Five planet gears sit on fixed posts in a track drive. A plate on the posts' ends has to keep them on, and the next stage's carrier turns against its other side. Heights are from the posts' ends.

- Posts: 23 across, on a radius of 45, each with an M4 thread in its end. The planets stop 0.3 below the ends.
- Needle rows, 26 to 30 across, run round the posts and must be kept in too.
- The turning carrier, 118 across, has its ground back at 3.8, and may float down by 0.3.
- A sun gear, 50 over its teeth, turns through the middle.
- A ring gear turns outside, 65.3 in radius.
- Load: light end thrust only, at 145 rpm, in gear oil.
- Quantity: 100 a year.

The plate is a retainer on one face and a thrust bearing on the other, so it is hardened and ground on both. 42CrMo4 takes that hardness in a thin section, and the blank is a simple laser-cut ring.

Its thickness is 3.5 mm, which fills the space up to the carrier and leaves the 0.3 mm float. Nothing may stand above the running face. The five M4 screws are therefore countersunk, 9.16 across, so that the heads lie 0.1 mm below it. About 1.2 mm of straight hole remains under each head.

The bore of 52 clears the sun's teeth by 1 mm all round. The outside is 118, the same as the carrier that runs on it, and stays 6.3 mm inside the ring gear. Between the two, the ring covers the posts and most of each needle row's end.

CAD program (CadQuery, mm):

```python
"""Post plate. z = 0 is its running face, 3.5 above the posts' ends, and the plate lies below it."""

import cadquery as cq

MODULE = 2
SUN_Z, PLANET_Z, PLANETS = 23, 22, 5  # teeth of the sun, teeth of a planet, number of planets
POST_PLATE_R = 59
POST_PLATE_T = 3.5
ORBIT = MODULE * (SUN_Z + PLANET_Z) / 2
CLEARANCE = {4: 4.5, 8: 9, 10: 11, 12: 13.5}


def sink(d):
    """Diameter of the countersink for an ISO 10642 screw, which then lies 0.1 deep."""
    return round(2.24 * d + 0.2, 2)


def tip_radius(teeth, module=MODULE):
    return module * (teeth / 2 + 1)


bore = 2 * tip_radius(SUN_Z) + 2

plate = (
    cq.Workplane("XY")
    .circle(POST_PLATE_R)
    .circle(bore / 2)
    .extrude(-POST_PLATE_T)
    .faces(">Z")
    .workplane(origin=(0, 0, 0))
    .polarArray(ORBIT, 0, 360, PLANETS)
    .cskHole(CLEARANCE[4], sink(4), 90)
)

result = plate
```
